The door of a vacuum chamber carries a loose sealing plate, which the atmosphere presses home. Four posts on the door guide this plate, and each holds a spring that pushes it toward the chamber.

Distances run outward from the face of a 2 mm washer (hole 5.3 mm) on the door's sheet:
- Behind the washer are the 2 mm sheet and an M5 nut fixed in it, which ends at −6 mm. Nothing may pass −9 mm.
- The plate's ear is 9 mm thick and lies from 2 to 11 mm when sealed. It must float 2 mm either way and then stop.
- The ear has a slot 8.4 mm wide and 10.8 mm long.
- The spring is 14 mm outside and 11.6 mm inside. It presses with 13 N at a length of 14 mm, from the sealed ear outward.
- The door's cover is at 34.5 mm.
- The plate weighs about 10 kg. With the door open, two posts may carry it all, 50 N each, across their axes.
- Dry room air; 160 posts a year, fitted from the cover's side.

Guide, stop and spring seat lie on one axis, so one turned shoulder screw does all three jobs. Stainless 303 cuts freely and needs no plating that the sliding ear would wear off.

- **Guide:** 8 mm in diameter and 13 mm long. The 9 mm ear has 2 mm of float each way on it, and 0.2 mm on each side in the slot.
- **Stop:** at 13 mm the post steps up to 10 mm, too wide for the 8.4 mm slot. The same step centres the spring with 0.8 mm all round.
- **Head:** 17 mm across, its underside at 25 mm, which is the sealed ear's face at 11 plus the spring's 14. It is 4 mm high and ends at 29 mm, clear of the cover. A slot of 1.6 × 2 mm takes a screwdriver.
- **Thread:** M5, ending at −7.5 mm, so it passes right through the nut. A neck 3.8 mm in diameter and 1.5 mm long lets the shoulder seat flat on the washer.

The neck is the weakest place. With the ear fully out and bearing at its outer edge, and no help from the shoulder, it sees 50 N × 14.5 mm/5.4 mm³ = 134 MPa, which 303 bears.

The part in build123d (millimetres):

```python
"""Door post."""

from functools import cache
from build123d import *

EAR_T = 9
FLOAT = 2
POST_D = 8
POST_COLLAR = 10
POST_THREAD = 7.5
POST_HEAD, POST_HEAD_H, POST_SLOT, POST_RELIEF = 17, 4, (1.6, 2), (3.8, 1.5)
SPRING_L = 14
POST_STEP, POST_L = EAR_T + 2 * FLOAT, FLOAT + EAR_T + SPRING_L
UP = (Align.CENTER, Align.CENTER, Align.MIN)
DOWN = (Align.CENTER, Align.CENTER, Align.MAX)


def rod(d, start, end, place=Location(), mode=Mode.ADD):
    """A round along the z of place."""
    with Locations(place * Pos(0, 0, start)):
        Cylinder(d / 2, end - start, align=UP, mode=mode)


def ends_of(part):
    """The edges of a turned piece's two end faces."""
    levels = part.edges().filter_by(GeomType.CIRCLE).group_by(Axis.Z)
    return levels[0] + levels[-1]


@cache
def make_door_post():
    top = POST_L + POST_HEAD_H
    with BuildPart() as post:
        rod(5, -POST_THREAD, -POST_RELIEF[1])  # M5
        rod(POST_RELIEF[0], -POST_RELIEF[1], 0)
        rod(POST_D, 0, POST_STEP)
        rod(POST_COLLAR, POST_STEP, POST_L)
        rod(POST_HEAD, POST_L, top)
        chamfer(ends_of(post), 0.5)
        with Locations((0, 0, top)):
            Box(POST_HEAD, *POST_SLOT, align=DOWN, mode=Mode.SUBTRACT)
    return post.part


result = make_door_post()
```
